- Carries the current from a meter's terminal to a place where a soldering iron can reach; 60,000 a year, two in each meter.
- Datum: the end face of the terminal's hexagon head, 7.6 mm across flats, with a centring nib 4 mm across and 0.8 mm high. The lug is soldered to this head on the bench, before the terminal is pressed into the ABS case.
- A resistor lead, 0.6 mm thick, crosses 6 mm to the side of the terminal's axis and 21.9 mm in front of the datum. It is laid in from the front.
- One thin insulated lead is soldered on near it.
- The ABS barrel round it is open 28 mm in front of the datum, and softens near 100 °C.
- 10 mA; no load but handling.

Soldering deep in an ABS barrel would melt it, so the lug brings the joints forward. It is one strip of 0.4 mm brass C260: a 7 mm disc with a 4.15 mm hole that drops over the nib and stays inside the hexagon, then an upright 3 mm wide, 6 mm off the axis and 23 mm high. That leaves the joints about 5 to 9 mm inside the barrel's mouth.

The resistor's lead drops into a fork 0.7 mm wide, open at the top. The wire goes through a 1 mm eye 2.4 mm below it, so each joint has its own place.

A progressive die makes the lug with a single bend, 0.4 mm inside, one thickness. Tin plating keeps it easy to solder.

The model, in CadQuery:

```python
"""Solder lug."""

import cadquery as cq

NIB_D = 4
LUG_T, LUG_BEND, LUG_D, LUG_HOLE = 0.4, 0.4, 7, NIB_D + 0.15
LUG_W, LUG_REACH, LUG_H = 3, 6, 23
LUG_EYE_D = 1
LUG_EYE_Z = LUG_H - 3.5
SHUNT_Z = LUG_H - 1.1
LUG_START = 3
SHUNT_LEAD = 0.6


def strip(start, reach, height, thickness, bend, width):
    """An upright strip with a bent foot, drawn in XZ."""
    inner, outer = reach - thickness / 2, reach + thickness / 2
    return (
        cq.Workplane("XZ", origin=(0, width / 2, 0))
        .polyline([
            (start, 0),
            (outer, 0),
            (outer, height),
            (inner, height),
            (inner, thickness),
            (start, thickness),
        ])
        .close()
        .extrude(width)
        .edges(cq.selectors.NearestToPointSelector((inner, 0, thickness)))
        .fillet(bend)
        .edges(cq.selectors.NearestToPointSelector((outer, 0, 0)))
        .fillet(bend + thickness)
    )


def lug_openings():
    """Eye for the lead, fork for the shunt."""
    plane = cq.Workplane("YZ", origin=(LUG_REACH, 0, 0))
    eye = plane.center(0, LUG_EYE_Z).circle(LUG_EYE_D / 2).extrude(LUG_T, both=True)
    fork_w = SHUNT_LEAD + 0.1
    fork = (
        plane.center(0, LUG_H)
        .slot2D(2 * (LUG_H - SHUNT_Z) + fork_w, fork_w, 90)
        .extrude(LUG_T, both=True)
    )
    return eye, fork


eye, fork = lug_openings()

result = (
    cq.Workplane("XY")
    .circle(LUG_D / 2)
    .circle(LUG_HOLE / 2)
    .extrude(LUG_T)
    .union(strip(LUG_START, LUG_REACH, LUG_H, LUG_T, LUG_BEND, LUG_W))
    .cut(eye)
    .cut(fork)
)
```
